The top and bottom boards of a corner cupboard need support along their front edge, where they butt against the back of a 30 mm thick pine rail. Two of these pieces serve each board. Take as datum the corner between the rail's rear face and the board's underside. The board is 18 mm thick, and 4 × 35 mm screws come down through it 12.5 mm behind the rail, 60 mm to each side of the piece's middle. The bottom board carries 250 N, of which about 63 N reaches each piece. At the bottom, two 2.5 × 50 mm nails also come through the rail from the front, 125 mm to each side of the middle. No screw may break through the rail's painted face. There is room for 330 mm along the rail and 30 mm below the board. The yearly need is 160.

About 63 N is a small load, so a plain stick of pine is enough: 25 × 25 mm and 300 mm long, sawn from stock section and drilled. It is hidden, so it stays bare.

Two 4 × 45 screws, 200 mm apart, go through it into the rail. They pass 25 mm of the stick and enter the rail by 20 mm, which leaves 10 mm before the painted face. Each takes about 32 N in shear. Their heads are countersunk. The 300 mm length leaves 25 mm of wood beyond each nail.

The board's own screws reach 17 mm into the stick, in 2.8 mm pilot holes on its centreline. Both sets of screws cross the middle of the section, so I keep them 40 mm apart along the length. The 25 mm width puts 12.5 mm of wood on each side of the board's screws, which keeps them from splitting it.

CAD program (FreeCAD, mm):

```python
"""Cleat.

The origin is the middle of the stick, with x along the rail. The rail's rear face is at y = -12.5 and the board's underside at z = 12.5.
"""

import FreeCAD as App
import Part
from FreeCAD import Vector

SHELF_T = 18
CLEAT = 25
CLEAT_L = 300
SCREWS = {"case": (4, 35), "trim": (4, 45), "plinth": (4, 25), "lock": (3, 20), "catch": (3, 16), "wall": (5, 80)}  # diameter, length
CLEAR, PILOT = {3: 3.4, 4: 4.5, 5: 5.5}, {3: 2, 4: 2.8}
DECK_SCREWS = [(x, 0) for x in (-60, 60)]
CLEAT_SCREWS = [(x, 0) for x in (-100, 100)]

trim_d, _ = SCREWS["trim"]
case_d, case_length = SCREWS["case"]

cleat = Part.makeBox(CLEAT_L, CLEAT, CLEAT, Vector(-CLEAT_L / 2, -CLEAT / 2, -CLEAT / 2))

for x, z in CLEAT_SCREWS:
    top = Vector(x, CLEAT / 2, z)
    cleat = cleat.cut(Part.makeCylinder(CLEAR[trim_d] / 2, CLEAT, top, Vector(0, -1, 0)))
    # A 90 degree countersink is as deep as its radius
    cleat = cleat.cut(Part.makeCone(trim_d, 0, trim_d, top, Vector(0, -1, 0)))

# Pilot holes
for x, y in DECK_SCREWS:
    cleat = cleat.cut(
        Part.makeCylinder(PILOT[case_d] / 2, case_length + 1 - SHELF_T, Vector(x, y, CLEAT / 2), Vector(0, 0, -1))
    )

result = cleat
Part.show(result)
```
